An orbital shaker's drive lies under the floor of a heated, humid culture chamber. Four 20 mm uprights come up through the floor and circle without turning. Each needs a seal between floor and upright.

- Lower seat: a fixed collar, 76 mm outside, straight from 4 to 24 mm above the floor.
- Upper seat: a disc on the upright, 76 mm outside, from 115 to 137 mm above the floor.
- Motion: the disc's axis runs round the collar's at 12.7 mm radius, at up to 400 rpm, for days on end.
- The nearest uprights stand 126 mm apart and move together; their seals must not touch.
- It must keep in air with 5% CO2, and keep out spills.
- It is wiped with 70% ethanol and sees 120 °C dry heat for 4 hours.
- Yearly need: 2,400.

At 400 rpm the seal flexes 400 x 1,440 = 576,000 times a day. A rubbing seal would wear, but the upright doesn't rotate, so a bellows can simply sway.

The offset between its ends is always 12.7 mm; only the direction changes. With the cuffs' middles 112 mm apart in height, the slanting length stays at 112.8 mm. I mould the bellows to that length between its cuffs' middles, so the orbit bends it but doesn't stretch it. Eight folds share the offset, about 1.6 mm each. Their walls are about 1.8 mm thick, to flex easily. Flexing rubber cracks first in sharp creases, so the valleys outside, the crests inside and the corners where the folds leave the cuffs all have a 1 mm radius. Life is to be tested.

The folds reach 110 mm across, which leaves nearly 16 mm to the next bellows. Each 12 mm cuff has a seat for a 9 mm band clamp and a 1.5 mm bead at its end, so the band can't slip off.

EPDM stands moist heat, ethanol and 120 °C. It also stretches enough to be stripped off the mould's core, 100 mm across, through the 76 mm cuff.

The model, in OpenSCAD:

```openscad
// Bellows, drawn straight, as moulded. Its z = 0 is the middle of the lower cuff, 14 mm above the chamber's floor.
// FLOOR, CUFF_Z and PLATFORM_Z are heights above the bench; the platform lies on the upper seats.

$fn = 180;

FLOOR = 245;
THROW = 12.7;  // half the 25.4 mm orbit
PLATFORM_T = 7.94;
PLATFORM_Z = 390;
CUFF_D = 76;
CUFF_H = 12;
SEAT_H = 22;
BELLOWS_D = 110;
BELLOWS_WALL = 2;
FOLDS = 8;
BAND_W = 9;
CREASE_R = 1;  // flexing rubber cracks first in sharp creases
CUFF_Z = FLOOR + 14;
CUFF_RISE = PLATFORM_Z - PLATFORM_T - SEAT_H / 2 - CUFF_Z;
BELLOWS_L = norm([CUFF_RISE, THROW]);
BELLOWS_INSIDE = [
    for (k = [0 : 2 * FOLDS])
        [k % 2 == 1 ? BELLOWS_D / 2 - 3.5 : CUFF_D / 2,
         CUFF_H / 2 + k * (BELLOWS_L - CUFF_H) / (2 * FOLDS)]
];

ARC_STEPS = 12;

function xy(c) = [c[0], c[1]];
function unit(v) = v / norm(v);
function reversed(list) = [for (i = [len(list) - 1 : -1 : 0]) list[i]];

// Arc that rounds the corner p between a and b, counterclockwise if it is convex, clockwise if concave.
function rounded(a, p, b, r) =
    let (
        u = unit(a - p),
        v = unit(b - p),
        half = acos(u * v) / 2,
        inward = unit(u + v),
        centre = p + inward * r / sin(half),
        middle = atan2(-inward[1], -inward[0]),
        sweep = sign(cross(v, u)) * (180 - 2 * half)
    )
    [for (i = [0 : ARC_STEPS])
        let (t = middle + sweep * (i / ARC_STEPS - 0.5))
        centre + r * [cos(t), sin(t)]];

// A polygon; a corner's third number rounds it.
module outline(corners) {
    n = len(corners);
    polygon([
        for (i = [0 : n - 1])
            let (c = corners[i])
            each len(c) == 3
                ? rounded(xy(corners[(i + n - 1) % n]), xy(c), xy(corners[(i + 1) % n]), c[2])
                : [c]
    ]);
}

module turned(profile) {
    rotate_extrude()
        outline(profile);
}

r = CUFF_D / 2;
seat = CUFF_D / 2 + BELLOWS_WALL;
end = CUFF_H / 2;
cuff = [
    [r, -end],
    [seat + 1.5, -end],
    [seat + 1.5, -BAND_W / 2],
    [seat, -BAND_W / 2],
    [seat, end - 0.8, CREASE_R]
];  // a bead keeps the band on
folds = [
    for (k = [1 : 2 * FOLDS - 1])
        let (x = BELLOWS_INSIDE[k][0], z = BELLOWS_INSIDE[k][1])
        x > r ? [x + 4.5, z, 0.6] : [x + 4, z, CREASE_R]
];

turned(concat(
    cuff,
    folds,
    [for (c = reversed(cuff)) len(c) == 3 ? [c[0], BELLOWS_L - c[1], c[2]] : [c[0], BELLOWS_L - c[1]]],
    [for (c = reversed(BELLOWS_INSIDE)) c[0] > r ? [c[0], c[1], CREASE_R] : c]
));
```
